Every arm of the drone carries a lamp at its tip, and this is the lamp's window. It closes the end of a horizontal metal barrel, 46 mm across, bored to 40 mm and 13 mm deep. An M3 screw enters the barrel from each side, 7 mm behind its end face. A case on top of the barrel overhangs this face by 3 mm; its underside lies 23 mm above the barrel's axis. The window also carries the lamp board, a disc 34.5 mm across and 1.2 mm thick, with its lights facing outward. When the arm is folded down for transport, the window points at the floor, which lies 36.5 mm beyond the barrel's end, so expect knocks. Light must spread to the front and sides. Outdoors, 600 a year.

It must be clear and take knocks, which points to polycarbonate, in a UV-stabilised grade, since the plain one yellows and turns brittle in the sun. At 600 a year such a small piece can pay for a mould.

A 39.8 mm spigot, 12 mm long, slides into the barrel, and a 45 mm flange covers its end. The two screws enter 3.1 mm holes in the spigot, drilled in a jig afterwards, so the mould needs no side cores. The lens stands out 18 mm, about half the distance to the floor, and tapers to 35 mm, so light leaves through its sides as well. Eight small ribs stand round it.

The walls of spigot, front and tab are about 2 mm, the flange is 3 mm thick, and the lens's sides go from 3.5 mm at the flange to 2.6 mm at the front. Their thick root cools last, so it sets the moulding time and may sink a little. The faces that leave the mould have draft. Inside, the bore narrows to a 32 mm ledge, on which the lamp board seats, glued in from behind. The mould parts at the back of the flange. A hollow, ribbed tab hangs below the flange, and the gate is there, away from the window. The lens's ribs are spaced as ten, but two of these would come within 0.5 mm of this tab, and the mould's steel between them, 5 mm high, would soon break. These two are left out, so the gap is 1.2 mm at its foot and widens to 2 mm.

CAD program (build123d, mm):

```python
"""Lens. z runs outward along the barrel's axis from its end face, and y is up.
MOUNT_X and LENS_SCREW_X are measured along the barrel from the axis of the arm's rotor."""

import math
from collections import namedtuple
from build123d import *

PITCH = {3: 0.5, 4: 0.7, 5: 0.8, 6: 1}  # ISO 261 coarse threads
CLEARANCE = {3: 3.4, 4: 4.5, 5: 5.5, 6: 6.6}  # ISO 273 medium holes
REAM_STOCK, REAM_ROOM = 0.2, 0.6  # the drill is this much smaller than the reamer, and goes this much deeper
MOUNT_X = (-50, 40)
LENS_D, LENS_FRONT_D, LENS_L, LENS_FLANGE, LENS_WALL, LENS_SPIGOT_D, LENS_SPIGOT_L = 45, 35, 18, 3, 2, 39.8, 12
LENS_TAB_W, LENS_TAB_Z, LENS_TAB_T, LENS_RIBS, LENS_SCREW_X, MOULD_DRAFT = 22, -37, 9, 10, 33, 1
LENS_DISH_D, LENS_DISH, LENS_TAB_RIB_X, LENS_TAB_RIB_W = 22, 0.6, 3.4, 1.2
LAMP_BOARD_T = 1.2
LAMP_LEDGE_D = 32
LOW = (Align.CENTER, Align.CENTER, Align.MIN)
SIDES = (1, -1)


def tan(degrees):
    return math.tan(math.radians(degrees))


def aim(point, way):
    """A place at point whose z axis looks along way."""
    return Plane(origin=point, z_dir=way).location


def span(x0, x1, y0, y1, mode=Mode.ADD):
    with Locations(((x0 + x1) / 2, (y0 + y1) / 2)):
        Rectangle(abs(x1 - x0), abs(y1 - y0), mode=mode)


def turn(*profile):
    """Revolves a profile of (radius, z) points about z."""
    with BuildSketch(Plane.XZ) as section:
        Polygon(*profile, align=None)
    revolve(section.sketch, Axis.Z)


Drilled = namedtuple("Drilled", "at way d depth kind blind", defaults=("drill", False))


def drill(holes):
    for d, depth, kind, blind in dict.fromkeys(hole[2:] for hole in holes):
        with Locations(*[aim(hole.at, hole.way) for hole in holes if hole[2:] == (d, depth, kind, blind)]):
            Cylinder((CLEARANCE[d] if kind == "sink" else d) / 2, depth, align=LOW, mode=Mode.SUBTRACT)
            if kind == "sink":
                Cone(1.12 * d, d / 2, 0.62 * d, align=LOW, mode=Mode.SUBTRACT)
            if kind == "tap" and blind:
                Cylinder((d - PITCH[d]) / 2, depth + 2 * PITCH[d], align=LOW, mode=Mode.SUBTRACT)
            if kind == "ream" and blind:
                Cylinder(round(d - REAM_STOCK, 1) / 2, depth + REAM_ROOM, align=LOW, mode=Mode.SUBTRACT)


LENS_HOLES = [Drilled((side * LENS_SPIGOT_D / 2, 0, LENS_SCREW_X - MOUNT_X[1]), (-side, 0, 0), 3.1, 3) for side in SIDES]
LAMP_BOARD_Z = LENS_FLANGE - 1 - LAMP_BOARD_T


def lens_room():
    """The hollow of the lens, with the ledge for the lamp board, and those between the ribs of its tab."""
    mouth, ledge, ceiling = LENS_SPIGOT_D / 2 - LENS_WALL, LAMP_BOARD_Z + LAMP_BOARD_T, LENS_L - LENS_WALL
    with BuildPart() as room:
        turn((0, -LENS_SPIGOT_L), (mouth, -LENS_SPIGOT_L), (mouth - (LENS_SPIGOT_L + ledge) * tan(MOULD_DRAFT), ledge), (LAMP_LEDGE_D / 2, ledge),
             (LENS_FRONT_D / 2 - LENS_WALL - 0.5, ceiling), (LENS_DISH_D / 2 + 2 * LENS_DISH, ceiling), (LENS_DISH_D / 2 + LENS_DISH, ceiling - LENS_DISH), (0, ceiling - LENS_DISH))
        with BuildSketch():
            span(LENS_WALL - LENS_TAB_W / 2, LENS_TAB_W / 2 - LENS_WALL, LENS_TAB_Z + LENS_WALL, -LENS_D / 2)
            with Locations(*[(side * LENS_TAB_RIB_X, 0) for side in SIDES]):
                Rectangle(LENS_TAB_RIB_W, -2 * LENS_TAB_Z, mode=Mode.SUBTRACT)
        extrude(amount=LENS_TAB_T - LENS_WALL, taper=MOULD_DRAFT)
    return room.part


def lens_blank():
    spigot, shoulder = LENS_SPIGOT_D / 2, LENS_D / 2 - LENS_FLANGE * tan(MOULD_DRAFT)
    with BuildPart() as lens:
        turn((0, -LENS_SPIGOT_L), (spigot - LENS_SPIGOT_L * tan(0.6), -LENS_SPIGOT_L), (spigot, 0), (LENS_D / 2, 0), (shoulder, LENS_FLANGE), (spigot - 0.5, LENS_FLANGE + 1),
             (LENS_FRONT_D / 2, LENS_L - 1), (LENS_FRONT_D / 2 - 1.5, LENS_L), (LENS_DISH_D / 2 + LENS_DISH, LENS_L), (LENS_DISH_D / 2, LENS_L - LENS_DISH), (0, LENS_L - LENS_DISH))
        with BuildSketch():
            span(-LENS_TAB_W / 2, LENS_TAB_W / 2, LENS_TAB_Z, -LENS_D / 2 + 2)
        extrude(amount=LENS_TAB_T, taper=MOULD_DRAFT)
        with BuildSketch(Plane.XY.offset(LENS_FLANGE - 1)):
            with PolarLocations(spigot - 1, LENS_RIBS):
                Rectangle(4, LENS_WALL)
            span(-LENS_TAB_W / 2, LENS_TAB_W / 2, -LENS_D / 2, 0, Mode.SUBTRACT)  # no ribs beside the tab, where the mould's steel would be too thin
        extrude(amount=LENS_L - LENS_FLANGE - 3, taper=2)
        add(lens_room(), mode=Mode.SUBTRACT)
    return lens.part


with BuildPart() as lens:
    add(lens_blank())
    drill(LENS_HOLES)

result = lens.part
```
